The middle of an 850 W servo motor's housing holds the stator, joins the two end castings 47 mm apart and takes up about 80 W of heat, part of which it sheds into still air at 40 °C; 30,000 are needed a year. Measured forward from its rear face, the stator (120.7 mm across) lies from 3.5 to 39.5 mm, carries 13.8 N m at peak and has a 4.1 mm groove along the back of each of its 12 segments, at 0° and every 30°, with its floor at radius 58.2; the front casting's spigot is 120.99 across and 4 long, the rear one's 119.49 across and 3.2 long, and each casting brings a 122 x 1.5 O-ring and four M6 screws on a 136 circle at -30° and every 90°. Stay inside a 130 mm square, leave plain barrel for a 25 mm wide label at 0°, and keep any heated fit to 0.1 mm of interference on the diameter.

Everything outside can share one cross-section, so I extrude it in 6063-T6. The fins then need no draft, and only the bore, the ends and one hole in the wall are machined.

The barrel is 129 across, which gives the O-rings a flat face. Each side has two fin groups 12 wide. One is split into three 1.8 mm fins for cooling. The other stays solid but for two shallow flutes, because the M6 threads run into it from both ends, 13 deep.

The bore steps down from the front: 121 for the front spigot, 120.6 for the stator and 119.5 for the rear spigot. The stator therefore goes in from the front with 0.1 of shrink and stops on the last step, 3.5 from the rear face. A small relief in that corner lets the stack sit flat.

Aluminium loosens on steel as it heats, so the shrink alone is not enough. A 4 mm hole through the wall at 0° takes a dowel into the stator's groove there, and the label covers it. The label is no seal, so the dowel goes in with sealant. The dowel stops the stator turning but not creeping forward, so epoxy injected along all 12 grooves bonds every segment to the bore.

CAD program (CadQuery, mm):

```python
"""Frame. The solid stands on its rear face at z = 0, front end up.
The stations FRAME_FRONT, FRAME_REAR, STACK_FRONT, STACK_REAR and STATOR_PIN_Z count from the motor's mounting face, 18 in front of the frame."""

import math
import cadquery as cq

FRAME_FRONT = -18
FRAME_REAR = -65
LEAD_IN = 0.5
SHORT_LEAD = 0.3
DRAFT = 1
PITCH = {2: 0.4, 2.5: 0.45, 3: 0.5, 4: 0.7, 5: 0.8, 6: 1}
FLANGE = 130
TIE_R = 68
TIE_ANGLE = -30
TIE_THREAD = 13
BARREL_R, BORE_R = 64.5, 60.5
CREST = FLANGE / 2 + FRAME_FRONT * math.tan(math.radians(DRAFT))
GROUP_Y, GROUP_W, FIN, FLUTE_W, FLUTE_H, FLUTE_PITCH = 33, 12, 1.8, 2.7, 1.2, 5.4
SEAT_R, LAND_R = 60.3, 59.75  # the stator's seat, and the land behind it that stops the stator and centres the rear casting
FRONT_SPIGOT = 4
RELIEF_H = 0.25
STACK = 36
STACK_FRONT = -25.5
STACK_REAR = STACK_FRONT - STACK
STATOR_PIN = (4, 6)
STATOR_PIN_Z = -32


def drilled_depth(size, thread):
    return thread + 3 * PITCH[size]


def tapped(points, size, thread):
    """A blind metric thread with its tap drill, down from each current location."""
    return points.cboreHole(size - PITCH[size], size, thread, drilled_depth(size, thread))


def edge_radius(edge):
    return math.hypot(edge.Center().x, edge.Center().y)


def barrel(length):
    """The barrel with its eight fin groups, an outline that the two end castings share."""
    body = (
        cq.Workplane("XY")
        .circle(BARREL_R)
        .extrude(length)
        .pushPoints([(0, GROUP_Y), (0, -GROUP_Y)])
        .rect(2 * CREST, GROUP_W)
        .extrude(length)
        .pushPoints([(GROUP_Y, 0), (-GROUP_Y, 0)])
        .rect(GROUP_W, 2 * CREST)
        .extrude(length)
    )
    body = body.edges("|Z").filter(lambda e: abs(e.Center().y) > 1 and edge_radius(e) < BARREL_R + 1).fillet(1.5)
    return body.edges("|Z").filter(lambda e: edge_radius(e) > BARREL_R + 4).fillet(0.5)


def grooves(points, width, height, radius, length):
    """Round-cornered bars, centred on the points, that cut grooves along the frame."""
    return (
        cq.Workplane("XY")
        .pushPoints(points)
        .rect(width, height)
        .extrude(length)
        .edges("|Z")
        .fillet(radius)
    )


def frame_body(length):
    """The extruded section: one group on each side is fluted and takes the screws, the other is three fins."""
    gap = (GROUP_W - 3 * FIN) / 2
    flutes = grooves(
        [(CREST - FLUTE_H + FLUTE_W, -GROUP_Y + side * FLUTE_PITCH / 2) for side in (-1, 1)],
        2 * FLUTE_W, FLUTE_W, 1, length,
    )
    gaps = grooves(
        [(math.sqrt(BARREL_R**2 - y**2) + 8, y) for y in (GROUP_Y - (gap + FIN) / 2, GROUP_Y + (gap + FIN) / 2)],
        16, gap, 1.5, length,
    )
    body = barrel(length)
    for angle in (0, 90, 180, 270):
        for tool in (flutes, gaps):
            body = body.cut(tool.rotate((0, 0, 0), (0, 0, 1), angle))
    return body


FRAME_L, STATOR_STOP = FRAME_FRONT - FRAME_REAR, STACK_REAR - FRAME_REAR
FRAME_BORE = [(BORE_R + SHORT_LEAD, FRAME_L), (BORE_R, FRAME_L - LEAD_IN), (BORE_R, FRAME_L - FRONT_SPIGOT - 1), (SEAT_R, FRAME_L - FRONT_SPIGOT - 2),
              (SEAT_R, STATOR_STOP), (LAND_R, STATOR_STOP), (LAND_R, SHORT_LEAD), (LAND_R + SHORT_LEAD, 0)]
FRAME_RELIEF = (2 * (SEAT_R + RELIEF_H), STATOR_STOP, STATOR_STOP + 1)
STATOR_PIN_SEAT = cq.Workplane("YZ", origin=(BARREL_R, 0, STATOR_PIN_Z - FRAME_REAR))
FRONT_FACE = cq.Workplane("XY", origin=(0, 0, FRAME_L))
REAR_FACE = cq.Workplane(cq.Plane(origin=(0, 0, 0), xDir=(1, 0, 0), normal=(0, 0, -1)))

d, low, high = FRAME_RELIEF
bore = (
    cq.Workplane("XZ")
    .polyline([(0, FRAME_L), *FRAME_BORE, (0, 0)])
    .close()
    .revolve(360, (0, 0, 0), (0, 1, 0))
)
relief = cq.Workplane("XY", origin=(0, 0, low)).circle(d / 2).extrude(high - low)

part = frame_body(FRAME_L).cut(bore).cut(relief)
part = part.copyWorkplane(STATOR_PIN_SEAT).cskHole(STATOR_PIN[0], STATOR_PIN[0] + 2 * SHORT_LEAD, 90, STATOR_PIN[1])
part = tapped(part.copyWorkplane(FRONT_FACE).polarArray(TIE_R, TIE_ANGLE, 360, 4), 6, TIE_THREAD)
part = tapped(part.copyWorkplane(REAR_FACE).polarArray(TIE_R, -TIE_ANGLE, 360, 4), 6, TIE_THREAD)

result = part
```
